In a small wheel gearbox this double gear takes the motor's speed down in one step and passes it to the next. All teeth have a 20° pressure angle. Heights are from the case's thrust face.

- It turns on a fixed steel pin, 2 mm across, between the case's thrust face at 0 and the lid's at 11.6 mm. The lid's face is 4.2 mm across.
- Input: a nylon motor pinion, module 0.5, 14 teeth shifted +0.3, 15.5 mm away, at heights 5.9 to 11.6 mm. Ratio 3.43.
- Output: a nylon gear, module 0.6, 45 teeth shifted -0.3, 17.4 mm away, at heights 0 to 5.8 mm. Ratio 3.46.
- Torque on this gear with the motor stalled: 0.08 N·m. Speed: up to 1,900 rpm.
- The case wall is 13 mm from the axis.
- Greased once, for life. 100,000 a year.

Both mates are nylon, so this gear is acetal: unlike plastics wear each other less. It is moulded in one piece, so no joint has to carry torque between the two sets of teeth.

The ratios fix 48 teeth of module 0.5 for the wheel and 13 of module 0.6 for the pinion. The pinion is shifted +0.3 to thicken its roots and the wheel -0.3, which keeps both centre distances standard. At stall the pinion's teeth carry 0.08 / 0.0039 = 20.5 N over 5.6 mm, about 20 MPa at the root.

The pinion is 6.2 mm long and the wheel 4 mm wide. The wheel is recessed 2.2 mm between rim and hub, so its thickness stays even and it moulds round.

The whole is 11.2 mm long, leaving 0.4 mm of end float. The 7.6 mm hub is wider than the lid's thrust face, so the gate mark lies outside the rubbing area. The bore is 2.2 mm.

CAD program (build123d, mm):

```python
"""First gear."""

from math import acos, cos, degrees, pi, radians, sin, tan
from build123d import *

LEAD_IN = 0.3
WHEEL_STAGES = [(0.5, 14, 48), (0.6, 13, 45), (0.8, 12, 60)]  # module, pinion, wheel; the last wheel is internal
SHIFT = 0.3
BACKLASH = 0.1
GEAR_HUB = 7.6


def polar(centre, r, angle):
    return centre[0] + r * cos(radians(angle)), centre[1] + r * sin(radians(angle))


def disc(at, d):
    return Face(Wire.make_circle(d / 2, Plane((*at, 0))))


def ring(at, outer, inner):
    return disc(at, outer) - disc(at, inner)


def gear(module, teeth, shift, thinner=BACKLASH / 2, tip=1.0, root=1.25):
    """Involute teeth, 20 degrees, one of them on +x."""
    pitch = module * teeth / 2
    base, low, high = pitch * cos(radians(20)), pitch + module * (shift - root), pitch + module * (shift + tip)
    involute = lambda r: tan(acos(min(base / r, 1))) - acos(min(base / r, 1))
    half = lambda r: degrees((module * (pi / 2 + 2 * shift * tan(radians(20))) - thinner) / (2 * pitch) + involute(pitch) - involute(r))
    flank = [low, (max(low, base) + high) / 2 - 0.15 * module, high]
    edges = []
    for k in range(teeth):
        at = lambda r, s, n=k: polar((0, 0), r, 360 * n / teeth + s * half(r))
        edges += [Edge.make_three_point_arc(*[at(r, -1) for r in flank]), Edge.make_line(at(high, -1), at(high, 1)),
                  Edge.make_three_point_arc(*[at(r, 1) for r in flank[::-1]]), Edge.make_line(at(low, 1), at(low, -1, k + 1))]
    return Face(Wire(edges))


def drawn(outlines, start, end, draft=None):
    """Outlines extruded from z = start to end, true to size at the start and drafted toward the end: 1 degree, 0.6 if deep."""
    if draft is None:
        draft = 1 if abs(end - start) < 15 else 0.6
    solids = []
    for outline in outlines if isinstance(outlines, list) else [outlines]:
        for face in outline.faces():
            solid = Solid.extrude(Pos(Z=start) * face, (0, 0, end - start))
            if draft:
                sides = [f for f in solid.faces() if abs(f.normal_at().Z) < 0.5]
                solid = solid.draft(sides, Plane((0, 0, start), z_dir=(0, 0, end - start)), draft)
            solids.append(solid)
    return solids


def pad(outlines, start, end, draft=None):
    add(drawn(outlines, start, end, draft))


def pocket(outlines, start, end, draft=None):
    add(drawn(outlines, start, end, draft), mode=Mode.SUBTRACT)


def bosses(places, d, start, end, draft=None):
    pad([disc(at, d) for at in places], start, end, draft)


def holes(places, d, start, end, draft=0):
    pocket([disc(at, d) for at in places], start, end, draft)


def lead_ins(places, d, mouth, inward):
    """Chamfers at the mouths of bores that run toward +z (inward 1) or -z."""
    add([Solid.make_cone(d / 2 + LEAD_IN, d / 2 - 0.1, LEAD_IN + 0.1, Plane((*at, mouth), z_dir=(0, 0, inward))) for at in places], mode=Mode.SUBTRACT)


O = (0, 0)


def pinion_of(stage):
    return gear(stage[0], stage[1], SHIFT)


def wheel_of(stage):
    return gear(stage[0], stage[2], -SHIFT)


with BuildPart() as cluster:
    pad(pinion_of(WHEEL_STAGES[1]), 0, 6.2, 0)
    pad(wheel_of(WHEEL_STAGES[0]), 6.2, 10.2, 0)
    pocket(ring(O, 19.4, GEAR_HUB), 10.2, 8, 0)
    bosses([O], GEAR_HUB, 8, 11.2)
    holes([O], 2.2, 0, 12)
    lead_ins([O], 2.2, 0, 1)

result = cluster.part
```
